Design the rear cap of a servo motor. It shuts the encoder in to IP55 and carries the encoder cable's outlet. Distances run rearward from the housing's flat rear face; 90° is the top.

The housing has a rim 52.97 mm in diameter that ends at 3 mm, and four M3 threads at 29.4 mm radius, at 59.5° and every 90° on. A flat gasket lies on the face and must be squeezed to 0.8 mm, whatever the screws' torque.

Inside, board and wires take a 48.4 mm circle up to 22.5 mm; a loop of wires within 23 mm of the axis reaches 26.5 mm.

On top, the outlet has a base of 11 x 22 mm (22 across), centred at 6.5 mm. It needs a flat seat 29.5 mm above the axis, M2 threads 8.5 mm to each side, and an opening for its 5.2 x 10.6 mm rubber lining, long side across. The cable's plug, 8.8 x 3.65 mm, goes in through it first.

Stay inside the 60 mm square and within 35 mm. The customer's M5 screws pass along all four corners, on a 70 mm circle. We build 20,000 a year.

The gasket's squeeze must not depend on the screws, so metal has to meet metal. The bore is 53 mm and 2.2 mm deep. Its shoulder lands on the housing's rim at 3 mm, which leaves 0.8 mm for the gasket.

The cover is die-cast in A380: a closed cup with corner flutes, made in quantity. It is drafted 0.9° outside, 2° inside and 1.3° in the slots that core its lobes. Only the mouth, the holes and the outlet's seat and opening are machined, and then it is painted, with the mouth and the threads masked: the bore has only 0.03 mm of play on the housing's rim, and paint on the shoulder would widen the gasket's gap.

Each corner has two lobes beside its flute. One is notched 5.5 mm deep for the screw's head, so no head stands beyond the end face, and 2.5 mm of metal stays under it. The end wall is 2.5 mm too, and the cover ends 31 mm behind the housing's face. The screw holes lead into the encoder's room, so a soft aluminium sealing washer, 5.6 mm across and 0.5 mm thick, goes under each head.

The outlet's seat is milled flat, since the cast top slopes with its draft. The M2 threads lie 8.5 mm off centre, where the round inside falls away and the wall is over 4 mm thick. They go right through it, so their screws are sealed in with thread lock.

The model, in build123d:

```python
"""Encoder cover.

z = 0 is its own joint face, 0.8 behind the housing's rear face; z points to the rear and y up.
Names that end in _AT are stations along the motor, from its front mounting face.
"""

import math
from build123d import *

LEAD_IN = 0.3
STOCK = 0.5  # on cast faces that are machined
CLEAR = {2: 2.4, 3: 3.3}
SIDE = 60
FLUTE_WALL, FLUTE_R, LOBE_R = 19.5, 5.5, 2.5
HOUSING_END_AT = 133
END_AT = 164
LOBE_A, LOBE_B = 59.5, 30  # cover screws in lobes A; lobes B hold no screw here and are only cored
COVER_SCREW_R = 29.4
HOUSING_BOLT_R = 28.6
REAR_BORE = 53
CORE_DRAFT = 3
COVER_SLOT_W = 4.4
LOBE_SLOT_DRAFT = 1.3
REGISTER_END_AT = 136
GASKET_GAP = 0.8
COVER_AT = HOUSING_END_AT + GASKET_GAP
COVER_L, COVER_DRAFT, COVER_EDGE_R = END_AT - COVER_AT, 0.9, 0.8
COVER_NOTCH, COVER_NOTCH_R, COVER_NOTCH_DEPTH = (11.7, 21.7), 3.5, 5.5
COVER_MOUTH, COVER_REGISTER = 51, REGISTER_END_AT - COVER_AT  # the shoulder seats on the housing and sets the gasket's squeeze
COVER_WALL, COVER_NECK_D, COVER_CUP_DRAFT = 2.5, 47, 2
SEAT_Y, SEAT_L, SEAT_W, SEAT_R = 29.5, 12.5, 23, 3.5
WIRE_SLOT = (5.2, 10.6, 2.2)  # length, width, corner; it passes the cable's plug
SIGNAL_AT = 139.5
SIGNAL_SCREW_Y = 8.5


def lean(depth, draft):
    """How far a drafted wall moves over a depth."""
    return depth * math.tan(math.radians(draft))


def half_section(*points):
    """A closed outline of (radius, z), to revolve about z."""
    with BuildSketch(Plane.XZ) as section:
        Polygon(*points, align=None)
    return section.sketch


def fluted_outline(z, inset=0):
    """The square section of the body, with a flute for a mounting screw in each corner."""
    side, wall = SIDE - 2 * inset, FLUTE_WALL - inset
    with BuildSketch(Plane.XY.offset(z)) as outline:
        Rectangle(side, side)
        with GridLocations(2 * wall + side, 2 * wall + side, 2, 2):
            RectangleRounded(side, side, FLUTE_R + inset, mode=Mode.SUBTRACT)
        fillet([v for v in outline.vertices() if max(abs(v.X), abs(v.Y)) > side / 2 - 0.01], LOBE_R - inset)
    return outline.sketch


def lobe_slots(z, width, radius, angle):
    """Four slots that core one set of lobes, from the round room outward."""
    with BuildSketch(Plane.XY.offset(z)) as slots, PolarLocations(radius - width, 4, angle):
        SlotCenterToCenter(2 * width, width)
    return slots.sketch


def encoder_cover_casting():
    mouth, ledge, floor = COVER_MOUTH / 2, COVER_L - COVER_NOTCH_DEPTH - COVER_WALL, COVER_L - COVER_WALL
    with BuildPart() as casting:
        extrude(fluted_outline(-STOCK), amount=COVER_L + STOCK, taper=COVER_DRAFT)
        fillet(casting.edges().group_by(Axis.Z)[-1], COVER_EDGE_R)
        # A notch for a screw head in one lobe of each corner
        with BuildSketch(Plane.XY.offset(COVER_L)), PolarLocations(0, 4), Locations(COVER_NOTCH):
            RectangleRounded(SIDE / 3, SIDE / 3, COVER_NOTCH_R, align=(Align.MIN, Align.MIN))
        extrude(amount=-COVER_NOTCH_DEPTH, taper=CORE_DRAFT, mode=Mode.SUBTRACT)
        # Room for the encoder
        with BuildSketch(Plane.XZ) as room:
            Polygon((0, -STOCK), (mouth, -STOCK), (mouth - lean(ledge + STOCK, COVER_CUP_DRAFT), ledge), (COVER_NECK_D / 2, ledge + 2), (COVER_NECK_D / 2 - 0.3, floor), (0, floor), align=None)
            fillet(room.vertices().sort_by_distance((COVER_NECK_D / 2, floor))[0], 1.5)
        revolve(axis=Axis.Z, mode=Mode.SUBTRACT)
        for radius, angle, end in ((COVER_SCREW_R, LOBE_A, ledge), (HOUSING_BOLT_R, LOBE_B, floor)):
            extrude(lobe_slots(-STOCK, COVER_SLOT_W, radius, angle), amount=end + STOCK, taper=LOBE_SLOT_DRAFT, mode=Mode.SUBTRACT)
    return casting.part


bore = REAR_BORE / 2
with BuildPart() as cover:
    add(encoder_cover_casting())
    # Joint face and register
    revolve(half_section((SIDE, -1), (SIDE, 0), (bore + LEAD_IN, 0), (bore, LEAD_IN), (bore, COVER_REGISTER), (0, COVER_REGISTER), (0, -1)), Axis.Z, mode=Mode.SUBTRACT)
    with PolarLocations(COVER_SCREW_R, 4, LOBE_A):
        Hole(CLEAR[3] / 2)
    # Flat seat of the outlet, its two threads and the wire slot
    with BuildSketch(Plane.XZ.offset(-SEAT_Y)):
        RectangleRounded(SEAT_W, 2 * SEAT_L, SEAT_R)
    extrude(amount=-1, mode=Mode.SUBTRACT)
    with BuildSketch(Plane.XZ.offset(-SEAT_Y)), Locations((0, SIGNAL_AT - COVER_AT)):
        RectangleRounded(*WIRE_SLOT, rotation=90)
        with GridLocations(2 * SIGNAL_SCREW_Y, 0, 2, 1):
            Circle(2 / 2)
    extrude(amount=SIDE / 4, mode=Mode.SUBTRACT)

result = cover.part
```
